Two long walls close the roof space of a cleanroom air shower, left and right, and carry the edges of its lid. Please design one that serves for both sides.

Heights count from the ceiling sheet's top face, and depths inward from the cabinet's outer side. The ceiling is 1.21 mm stainless 304, folded up at both ends. Those end faces are 1497.6 mm apart inside, and each has a lip at the top that reaches 28 mm in from the cabinet's end, with its underside at 76.4 mm. The cabinet is 1500 mm long. The lid weighs about 15 kg, lies at 77.6 mm, and has M5 screws 17 mm in, at 200 and 600 mm to each side of the middle. Two roof beams of full height end 30 mm in.

Lockers stand close by, so nothing may project outside. Hands touch the outer edges during installation. 600 a year.

A channel open toward the inside suits this: the outside stays flat beside the lockers, the foot is welded to the ceiling, and the upper lip carries the lid. It is 77.6 mm high, so the lid lies level all round.

The beams end 30 mm in and limit both flanges. The lip is 28 mm wide, which holds the nuts 17 mm in and clears the beams by 2 mm. The foot is 25 mm. Four holes of 6.4 mm take self-clinching M5 nuts, since the underside cannot be reached with the lid on.

At the ends the lip and the foot stop at a length of 1443.4 mm, 0.3 mm short of the ceiling's own lips. The web alone runs on beneath those, to 0.3 mm from each end face, which closes the corners but for narrow slits.

It is laser cut from 1.21 mm stainless 304 with two bends. The outer cut edges are broken by 0.3 mm.

The part in build123d (millimetres):

```python
"""Roof side. Stands on the ceiling, its outside on x = 0. Its web runs on under the pan's lips to the fascias."""

import math
from build123d import *

SKIN = 1.21
EDGE_BREAK = 0.3
CLINCH = {4: (5.4, 7.9, 2), 5: (6.4, 8.7, 2), 6: (8.7, 11, 4)}  # hole, body, height
DEPTH = 1500
ROOF_H = 80
FIT_UP = 0.3
FLANGE = 25
ROOF_LIP = 28
LID_SCREW_EDGE = 17
LID_SCREW_PITCH = 400
BEAM_H = ROOF_H - 2 * SKIN
LID_ROW = [(k - 1.5) * LID_SCREW_PITCH for k in range(4)]


def sheet_section(points, t, radii=None):
    """The section of a bent sheet. The points are the sharp corners of one face, and the metal lies to their left."""
    points = [Vector(*p) for p in points]
    ways = [(b - a).normalized() for a, b in zip(points, points[1:])]
    lefts = [Vector(-w.Y, w.X) for w in ways]
    with BuildSketch() as section:
        with BuildLine():
            for face in (0, t):
                last = points[0] + lefts[0] * face
                for k, corner in enumerate(points[1:-1]):
                    inner = radii[k] if radii else t
                    reach = inner + t if ways[k].cross(ways[k + 1]).Z > 0 else -inner
                    middle = (lefts[k] + lefts[k + 1]).normalized()
                    centre = corner + middle * (reach / middle.dot(lefts[k]))
                    arc = [centre + way * (face - reach) for way in (lefts[k], middle, lefts[k + 1])]
                    Line(last, arc[0])
                    ThreePointArc(*arc)
                    last = arc[2]
                Line(last, points[-1] + lefts[-1] * face)
            for k in (0, -1):
                Line(points[k], points[k] + lefts[k] * t)
        make_face()
    return section.sketch


def cut_edges(part, t):
    """The edges round the outline of a bent sheet, on both its faces."""
    cut = [face for face in part.faces() if any(math.isclose(edge.length, t) for edge in face.edges())]
    return [edge for face in cut for edge in face.edges() if not math.isclose(edge.length, t)]


def fold(plane, points, t, length, radii=None, edge_break=0):
    """A length of bent sheet, half of it to each side of the plane."""
    if edge_break:
        with BuildPart() as strip:
            fold(plane, points, t, length, radii)
            chamfer(cut_edges(strip.part, t), edge_break)
        add(strip.part)
    else:
        extrude(plane.offset(-length / 2) * sheet_section(points, t, radii), length, dir=plane.z_dir)


def holes(plane, spots, d, reach=5):
    """Round holes at the spots of a plane, as deep as the reach to each side of it."""
    with Locations(*[plane * Pos(*spot) for spot in spots]):
        Cylinder(d / 2, 2 * reach, mode=Mode.SUBTRACT)


def slab(plane, width, height, t, r=0, at=(0, 0), mode=Mode.ADD):
    """A rectangle with round corners, raised from a plane or cut into it."""
    with BuildSketch(plane) as outline:
        with Locations(at):
            RectangleRounded(width, height, r) if r else Rectangle(width, height)
    extrude(outline.sketch, t, dir=plane.z_dir, mode=mode)


edge_break = EDGE_BREAK

with BuildPart() as side:
    slab(Plane.YZ, DEPTH - 2 * (SKIN + FIT_UP), BEAM_H - 4 * SKIN, -SKIN, at=(0, BEAM_H / 2))
    if edge_break:
        chamfer(side.edges().group_by(Axis.X)[-1], edge_break)
    fold(Plane.XZ, [(-FLANGE, 0), (0, 0), (0, BEAM_H), (-ROOF_LIP, BEAM_H)], SKIN, DEPTH - 2 * (ROOF_LIP + FIT_UP), edge_break=edge_break)
    holes(Plane.XY.offset(BEAM_H), [(-LID_SCREW_EDGE, y) for y in LID_ROW], CLINCH[5][0])

result = side.part
```
